Close the free end of a ball-screw slide and stop its carriage there, taking heights from the slide's mounting face and widths from its centre line. The bed offers M4 threads at ±42 mm, 8 mm up, and ±65 mm, 36 mm up; a crowned cover 2 mm thick and 146 mm wide, its crest 82 mm up and flat to ±22 mm, its edges 7 mm lower, runs 6.7 mm past the bed and must be held down through its two 3.4 mm holes at ±15 mm, 3.5 mm past the bed; and two rubber buffers with M4 studs 4.5 mm long sit at ±38 mm, 55 mm up, and take 2,060 N together if the drive runs away. When they give, a moving bridge passes outside ±76 mm and, over the crest, at a height of 84.5 mm; the table below must stay untouched, and 200 slides a year are built.

The buffers push above both rows of screws, so the plate tries to tip about its lower edge. The upper pair then carries 2,060 × 54 / 35 = 3.2 kN, or 1.6 kN per M4 screw, which a class 8.8 screw bears three times over.

I mill the plate from 10 mm 6061-T6 and anodise it. It is 150 mm wide and follows the cover's crown, which leaves 1 mm to the bridge at each side and 2.5 mm above. Its lower edge stands 1 mm off the table.

A rebate 7 mm deep along the crown takes the cover's end, and the 3 mm left in front hides the cut edge, except at two small scallops by the screw heads, each 8.6 mm wide. Two M3 threads in the rebate hold the cover. Their screws must have button heads: these stand 1.65 mm above the crest and leave 0.85 mm to the bridge, while cap heads, 3 mm high, would strike it. The buffer threads are blind, so the outer face stays closed behind them. The M4 heads sink 4.5 mm.

CAD program (CadQuery, mm):

```python
"""X end plate."""

import math
import cadquery as cq

SIDES = (-1, 1)
PITCH = {3: 0.5, 4: 0.7, 5: 0.8, 6: 1, 8: 1.25, 16: 2}
TAP_DRILL = {3: 2.5, 4: 3.3, 5: 4.2, 6: 5, 8: 6.8, 16: 14}
CLEAR = {3: 3.4, 4: 4.5, 5: 5.5, 6: 6.6, 8: 9}
COUNTERBORE = {4: 7.5, 5: 9.5, 6: 11, 8: 14}
SLIDE_WIDTH = 150
RAIL_Y = 42
RAIL_SEAT = 16
CROWN, CROWN_DROP, CROWN_FLAT, COVER_T, COVER_LAP, COVER_SCREW_Y = 82, 7, 22, 2, 7, 15
END_T = 10
WIDE_BOSS = (10, 36, 14)
BUFFER_STUD = 4.5
BUFFERS = [(s * 38, 55) for s in SIDES]


def tap(body, plane, spots, m, depth):
    """Blind thread; its core hole runs on for three pitches."""
    body = body.copyWorkplane(plane).pushPoints(spots).hole(m, depth)
    return body.copyWorkplane(plane).pushPoints(spots).hole(TAP_DRILL[m], depth + 3 * PITCH[m])


def crowned(half, bottom, top, drop=CROWN_DROP):
    """Section with a flat crest that falls away in an arc to each side."""
    run = half - CROWN_FLAT
    radius = (run**2 + drop**2) / (2 * drop)
    a = math.atan2(drop, run)
    mid_y = CROWN_FLAT + radius * math.sin(a)
    mid_z = top - radius * (1 - math.cos(a))
    return (
        cq.Workplane("YZ")
        .moveTo(-CROWN_FLAT, top)
        .lineTo(CROWN_FLAT, top)
        .threePointArc((mid_y, mid_z), (half, top - drop))
        .lineTo(half, bottom)
        .lineTo(-half, bottom)
        .lineTo(-half, top - drop)
        .threePointArc((-mid_y, mid_z), (-CROWN_FLAT, top))
        .close()
    )


def end_screws():
    inward, height, _ = WIDE_BOSS
    return [(s * y, z) for s in SIDES for y, z in ((RAIL_Y, RAIL_SEAT / 2), (SLIDE_WIDTH / 2 - inward, height))]


thickness = END_T
half = SLIDE_WIDTH / 2

plate = (
    crowned(half, 1, CROWN)
    .extrude(thickness)
    .edges("|X")
    .filter(lambda e: abs(e.Center().y) > CROWN_FLAT + 1)
    .fillet(4)
)

# room for the screws' heads
heads = (
    cq.Workplane("YZ")
    .pushPoints([(s * COVER_SCREW_Y, CROWN - COVER_T + 6.2) for s in SIDES])
    .circle(12 / 2)
    .extrude(thickness)
)
plate = plate.cut(heads)

seat = crowned(half + 1, 0, CROWN - COVER_T, CROWN_DROP + 2).extrude(COVER_LAP)
lap = (
    cq.Workplane("XY", origin=(0, 0, CROWN - CROWN_DROP - 5))
    .box(COVER_LAP, 2 * (half + 1), CROWN_DROP + 6, centered=(False, True, False))
    .cut(seat)
)
plate = plate.cut(lap)

plate = (
    plate.copyWorkplane(cq.Workplane("YZ", origin=(thickness, 0, 0)))
    .pushPoints(end_screws())
    .cboreHole(CLEAR[4], COUNTERBORE[4], 4.5)
)
plate = tap(
    plate,
    cq.Workplane("XY", origin=(COVER_LAP / 2, 0, CROWN - COVER_T)),
    [(0, s * COVER_SCREW_Y) for s in SIDES],
    3,
    7,
)
plate = tap(plate, cq.Workplane("ZY"), [(z, y) for y, z in BUFFERS], 4, BUFFER_STUD + 1.1)

result = plate
```
